- We need the metal shell that joins a ceramic insulator to the upper end plate of a vacuum capacitor. It is part of the vacuum wall and of the RF path.
- Heights are from the ceramic's upper face.
- Ceramic ring: 65 mm outside, 55 mm bore, with 0.3 mm chamfers.
- End plate: thick copper, 58.3 mm in diameter, underside at 8.2 mm, upper edge chamfered 1.6 mm. It fits inside this part.
- Terminal plate: lies on top of this part at 16.5 mm. Four M4 screws on a 48 mm circle pass down into the end plate.
- A 38.5 mm flange on the axis stands up through the top, to just below the terminal plate.
- A 52 mm bellows hangs inside.
- Outside air at 0.101 MPa; 80 A rms at 13.56 MHz over the surface; terminals up to 110 °C.
- Furnace joining at 820 °C, where copper shrinks more than ceramic on cooling.
- Annual quantity 2,000.

A thin copper shell solves the hardest point, the joint to the ceramic. Cooling from 820 °C, copper of 60 mm shrinks about 11 × 10⁻⁶ × 60 × 800 = 0.5 mm more than alumina. The soft 0.8 mm wall has 8.2 mm free between ceramic and end plate, and bends there instead of breaking the ring.

The cup is deep-drawn from oxygen-free copper, 60 mm outside and 16.5 mm tall, and silvered outside after brazing. Air loads the wall with only 0.101 × 30 / 0.8 = 4 MPa.

- **Flange:** flares out to 65 mm. Its flat begins at 62.4 mm and is lapped to meet the ground ceramic.
- **Bore:** 58.4 mm, a 0.1 mm braze gap on the end plate's diameter.
- **Top corner:** 1.6 mm inside radius, two thicknesses for drawing, which the end plate's chamfer clears.
- **Top:** a 40 mm hole passes the central flange, and four 4.5 mm holes pass the M4 screws.

CAD program (build123d, mm):

```python
"""Upper cup."""

from build123d import *

M4_CLEAR = 4.5
BODY_D = 65
SHELL_T, SHELL_R = 0.8, 1.6  # sheet, and inner radius of the top corner
CUP_D, CUP_H, FLARE_R = 60, 16.5, 1.2
CUP_HOLE = 40
PLATE_PCD = 48
UP = (Align.CENTER, Align.CENTER, Align.MIN)


def boss(d, z0, z1, mode=Mode.ADD):
    """A round feature between two heights."""
    with Locations((0, 0, z0)):
        Cylinder(d / 2, z1 - z0, align=UP, mode=mode)


def bore(d, z0, z1):
    boss(d, z0, z1, Mode.SUBTRACT)


inside = CUP_D - 2 * SHELL_T
with BuildPart() as p:
    with BuildSketch(Plane.XZ):
        with BuildLine() as wall:
            Polyline((CUP_HOLE / 2, CUP_H - SHELL_T), (inside / 2, CUP_H - SHELL_T), (inside / 2, 0), (BODY_D / 2, 0))
            fillet(wall.vertices().sort_by_distance((inside / 2, CUP_H))[0], SHELL_R)
            fillet(wall.vertices().sort_by_distance((inside / 2, 0))[0], FLARE_R + SHELL_T)
            offset(amount=SHELL_T, side=Side.LEFT)
        make_face()
    revolve(axis=Axis.Z)
    with PolarLocations(PLATE_PCD / 2, 4):
        bore(M4_CLEAR, CUP_H - SHELL_T, CUP_H)

result = p.part
```
